If the control fails, a router's 210 kg gantry runs into a rubber buffer at each corner of the bed. This part holds one buffer.

Measured from the leg's outer face, the bed's end and the floor:
- The leg has two M6 threads, 6 mm deep, 50 mm from the bed's end, at heights of 399 and 425 mm.
- The buffer is 40 mm across and 35 mm long, with an M8 stud 10 mm long. Its axis runs along the bed, 55 mm out from the leg and 412 mm high. Its base is 30 mm from the bed's end, and it points toward the gantry.
- In a full-speed crash, with the drive still pushing 0.9 kN a side, the buffer gives about 14 mm. Its force then peaks near 2.6 kN, toward the bed's end.
- Nothing may stand out past the bed's end.
- The buffer must be replaceable.

Volume: 800 a year.

The load has to turn a corner, from a buffer that faces along the bed to a leg face beside it. Angle steel has that shape already, so I saw it from 75 x 50 x 10 mm S235 and only drill and tap it.

- **75 mm limb:** reaches the outer edge of the buffer (55 + 20 mm) and backs its whole base.
- **10 mm thickness:** takes the full stud. At the root, 2,600 N × 45 mm on 52 × 10²/6 mm³ gives 135 MPa, below the yield of S235.
- **50 mm limb:** lies on the leg, with its screws 30 mm from the heel. The push tries to lever it off, and each screw then holds 2,600 × 55/30 ÷ 2 = 2.4 kN.
- **52 mm length:** holds the two screws 26 mm apart, with 13 mm beyond each.

The buffer covers the screw heads, so the angle is screwed on first and the buffer second. All holes are symmetrical about mid-length, so one piece fits every corner.

The part in FreeCAD (millimetres):

```python
"""End stop. x = 0 is the leg's outer face, y = 0 lies 20 mm in from the bed's end, and z = 0 is mid-length, 412 mm above the floor; x points away from the leg, y toward the gantry."""

import FreeCAD as App
import Part
from FreeCAD import Vector

CLEARANCE = {4: 4.5, 5: 5.5, 6: 6.6, 8: 9.0, 10: 11.0}
LEG = 100
STOP_Y = 20
STOP_T = 10
STOP_BUFFER_OUT = 55
STOP_HOLES_APART = 26
LEFT = Vector(-1, 0, 0)
FRONT = Vector(0, -1, 0)


def row(count, pitch):
    return [(k - (count - 1) / 2) * pitch for k in range(count)]


w, h, length = 75, 50, 52

section = Part.Face(Part.makePolygon([
    Vector(0, 0, -length / 2),
    Vector(w, 0, -length / 2),
    Vector(w, STOP_T, -length / 2),
    Vector(STOP_T, STOP_T, -length / 2),
    Vector(STOP_T, h, -length / 2),
    Vector(0, h, -length / 2),
    Vector(0, 0, -length / 2),
]))
END_STOP = section.extrude(Vector(0, 0, length))

END_STOP_SCREWS = [
    Part.makeCylinder(CLEARANCE[6] / 2, STOP_T, Vector(STOP_T, LEG / 2 - STOP_Y, z), LEFT)
    for z in row(2, STOP_HOLES_APART)
]
END_STOP_THREAD = Part.makeCylinder(8 / 2, STOP_T, Vector(STOP_BUFFER_OUT, STOP_T, 0), FRONT)

result = END_STOP.cut(END_STOP_SCREWS + [END_STOP_THREAD])
Part.show(result)
```
